- Purpose: the rigid body of a scrubbing roller under a pool robot. It carries two soft brush mats, end to end, each 130 mm long.
- Mats: their bore is 49.8 mm when relaxed, with six grooves 3.6 mm wide, 60° apart, reaching 26.3 mm from the axis. Each mat is open along a seam midway between two grooves. Its two hems point inward there and together form a wedge 6.3 mm wide at the neck, 8.9 mm at the foot and 2.55 mm deep. Owners change the mats by hand.
- Ends: caps, made to suit, plug in 26 mm deep and must turn the core.
- Torque: 3 N m in a jam.
- Air must escape through the mats' 4 mm holes, opposite the seam: at 29 and 88 mm each side of the middle, and two at 59 mm, 20° to each side.
- Chlorinated water; 30,000 a year.

Everything the mats and caps need runs along the roller's length, so one extruded PP section does it all, sawn to 260 mm. No long mould core is needed.

The outside is 51 mm, 1.2 mm over the mats' bore, so they sit stretched. Six ribs, 0.8 mm high, fill the mats' grooves and stop them creeping round. A dovetail groove, 6.4 mm at its mouth, 9 mm at its floor and 3.2 mm deep, holds both hems; soft hems press in and pull out by hand.

The wall is 2 mm. Inside, the caps drive the core through two small keys and the back of the dovetail. In a jam, even one key alone would carry 3,000 / 22.5 = 133 N over about 47 mm², under 3 MPa.

Eight 4 mm holes are drilled in a jig under the mats' holes, so the trapped air gets out.

CAD program (CadQuery, mm):

```python
"""Roller core."""

import math
import cadquery as cq

MAT_LENGTH = 130
BLADE_PITCH = 29.3
MAT_HOLES, MAT_HOLE = [(90, 1), (90, 3), (70, 2), (110, 2), (70, 4)], 4  # angle, blade pitches from the middle
CORE_R = 25.5
CORE_WALL = 2
CORE_RIBS = 6
CORE_KEYS = 3
MAT_SEAM = 270
DOVETAIL = (6.4, 9, 3.2)
MAT_FLIP = 2 * MAT_SEAM - 360  # the far mat and cap are turned by this, to meet the same groove
ROLLER_CAP_DEPTH = 26


def polar(radius, angle):
    return radius * math.cos(math.radians(angle)), radius * math.sin(math.radians(angle))


def end_plane(angle=0):
    """At the low end of the core, with x towards the angle."""
    return cq.Workplane(cq.Plane(origin=(0, 0, -MAT_LENGTH), xDir=(*polar(1, angle), 0), normal=(0, 0, 1)))


def dovetail():
    """The core's groove, which takes both hems of a mat."""
    mouth, floor, depth = DOVETAIL
    half = [(CORE_R + 2, mouth / 2), (CORE_R - 0.9, mouth / 2), (CORE_R - depth, floor / 2)]
    points = half + [(x, -y) for x, y in reversed(half)]
    return end_plane(MAT_SEAM).polyline(points).close().extrude(2 * MAT_LENGTH)


def core_outline():
    return (
        end_plane()
        .circle(CORE_R)
        .extrude(2 * MAT_LENGTH)
        .polarArray(CORE_R - 0.4, 0, 360, CORE_RIBS)
        .rect(2.4, 3.6)
        .extrude(2 * MAT_LENGTH)
        .cut(dovetail())
    )


def core_bore():
    """With two small keys and the back of the groove, which drive the core."""
    _, floor, depth = DOVETAIL
    keys = end_plane(MAT_SEAM).polarArray(CORE_R - CORE_WALL, 0, 360, CORE_KEYS).rect(4, 2).extrude(2 * MAT_LENGTH)
    back = (
        end_plane(MAT_SEAM)
        .center(CORE_R, 0)
        .rect(2 * (depth + CORE_WALL), floor + 2 * CORE_WALL)
        .extrude(2 * MAT_LENGTH)
    )
    return end_plane().circle(CORE_R - CORE_WALL).extrude(2 * MAT_LENGTH).cut(keys).cut(back)


def core_holes():
    """Under the holes of both mats, but for the outermost, which lie over the caps: angle and place along the core."""
    return [(angle if side > 0 else MAT_FLIP - angle, side * pitches * BLADE_PITCH) for angle, pitches in MAT_HOLES if pitches * BLADE_PITCH < MAT_LENGTH - ROLLER_CAP_DEPTH for side in (-1, 1)]


core = core_outline().cut(core_bore())
for angle, z in core_holes():  # let the air out
    core = core.cut(
        cq.Workplane(cq.Plane(origin=(0, 0, z), xDir=(0, 0, 1), normal=(*polar(1, angle), 0)))
        .workplane(offset=CORE_R - CORE_WALL - 1)
        .circle(MAT_HOLE / 2)
        .extrude(CORE_WALL + 2)
    )

result = core
```
